- Turns the spindle that indexes a gem, in steps of 22.5°.
- Datum: spindle axis, middle plane of the worm z = 0.
- Worm: steel, single start, right hand, module 0.5, pitch diameter 9, at 14.5 centre distance, driven by a motor of 200 steps a turn.
- Spindle: 12 mm, shoulder at z = −2.5, with a flat 0.5 deep at z = 12.5.
- Housing bore round the wheel: 22 mm.
- Home switch: looks at the axis at z = 7, its face 9.3 mm from it; it sees bronze up to 0.6 mm away.
- Torque: 0.05 N m in work, 2 N m at most.
- Backlash at the stone under 0.25°.
- Yearly need: 300.

The centre distance leaves a pitch diameter of 2 × 14.5 − 9 = 20 mm, which is 40 teeth of module 0.5. A step of 22.5° is then 2.5 worm turns, exactly 500 motor steps.

Phosphor bronze runs well on a steel worm. The blank is turned and the teeth are hobbed 5 mm wide on a 3.2° helix. They aren't throated, so the wheel needs no exact height. The price is a small contact spot, acceptable at 0.05 N m. At 2 N m the teeth carry 200 N. Teeth thinned by 0.01 mm keep the backlash low.

The 21 mm tip circle passes the housing's bore. An 18 mm hub, 13 mm high, carries the M3 set screw in a 3 mm wall.

The same hub serves as the home mark. Its round face lies 0.3 mm from the switch, and a flat 1 mm deep opens the gap to 1.3 mm, beyond what the switch sees.

The model, in CadQuery:

```python
"""Worm wheel."""

import math
import cadquery as cq

LEAD_IN = 0.4
MODULE, TEETH, WORM_PITCH_D, WORM_Z, BACKLASH = 0.5, 40, 9, 48.5, 0.02
WORM_LEAD = math.pi * MODULE
HELIX = math.degrees(math.atan(MODULE / WORM_PITCH_D))
WHEEL_W = 5
WHEEL_HUB = (18, 13)
WHEEL_BORE = 12
HUB_FLAT, HUB_Z, HUB_SCREW_Z = (1, 6.4), 55.5, 61


def polar(r, degrees):
    return r * math.cos(math.radians(degrees)), r * math.sin(math.radians(degrees))


def make_worm_wheel():
    """Involute teeth on a right-hand helix; z = 0 is their middle, and a gap lies on x there."""
    pitch = MODULE * TEETH / 2
    base, tip, root = pitch * math.cos(math.radians(20)), pitch + MODULE, pitch - 1.25 * MODULE
    involute = lambda r: math.degrees(math.tan(math.acos(min(base / r, 1))) - math.acos(min(base / r, 1)))
    half = lambda r: math.degrees((WORM_LEAD / 2 - BACKLASH / 2) / 2 / pitch) + involute(pitch) - involute(r)
    twist = math.degrees(WHEEL_W * math.tan(math.radians(HELIX)) / pitch)
    bottom, top = -WHEEL_W / 2, WHEEL_W / 2 + WHEEL_HUB[1]

    teeth = cq.Workplane("XY", origin=(0, 0, bottom))
    for k in range(TEETH):
        a = (k + 0.5) * 360 / TEETH - twist / 2
        start = polar(root, a - half(root))
        teeth = teeth.lineTo(*start) if k else teeth.moveTo(*start)
        teeth = (
            teeth.threePointArc(polar(pitch, a - half(pitch)), polar(tip, a - half(tip)))
            .lineTo(*polar(tip, a + half(tip)))
            .threePointArc(polar(pitch, a + half(pitch)), polar(root, a + half(root)))
        )
    wheel = teeth.close().twistExtrude(WHEEL_W, twist)

    hub = (
        cq.Workplane("XY", origin=(0, 0, WHEEL_W / 2))
        .circle(WHEEL_HUB[0] / 2)
        .extrude(WHEEL_HUB[1])
        .faces(">Z")
        .edges()
        .chamfer(0.3)
    )
    bore = (
        cq.Workplane("XZ")
        .polyline([
            (0, bottom),
            (WHEEL_BORE / 2 + LEAD_IN, bottom),
            (WHEEL_BORE / 2, bottom + LEAD_IN),
            (WHEEL_BORE / 2, top),
            (0, top),
        ])
        .close()
        .revolve(360, (0, 0), (0, 1))
    )
    # flat for the home switch
    flat_y = WHEEL_HUB[0] / 2 - HUB_FLAT[0]
    flat = cq.Workplane("XY").box(2 * tip, tip - flat_y, HUB_FLAT[1]).translate(
        (0, (flat_y + tip) / 2, HUB_Z - WORM_Z)
    )
    # M3 screw, through one wall of the hub
    screw = cq.Workplane("XZ", origin=(0, 0, HUB_SCREW_Z - WORM_Z)).circle(3 / 2).extrude(-WHEEL_HUB[0])

    return wheel.union(hub).cut(bore).cut(flat).cut(screw)


result = make_worm_wheel()
```
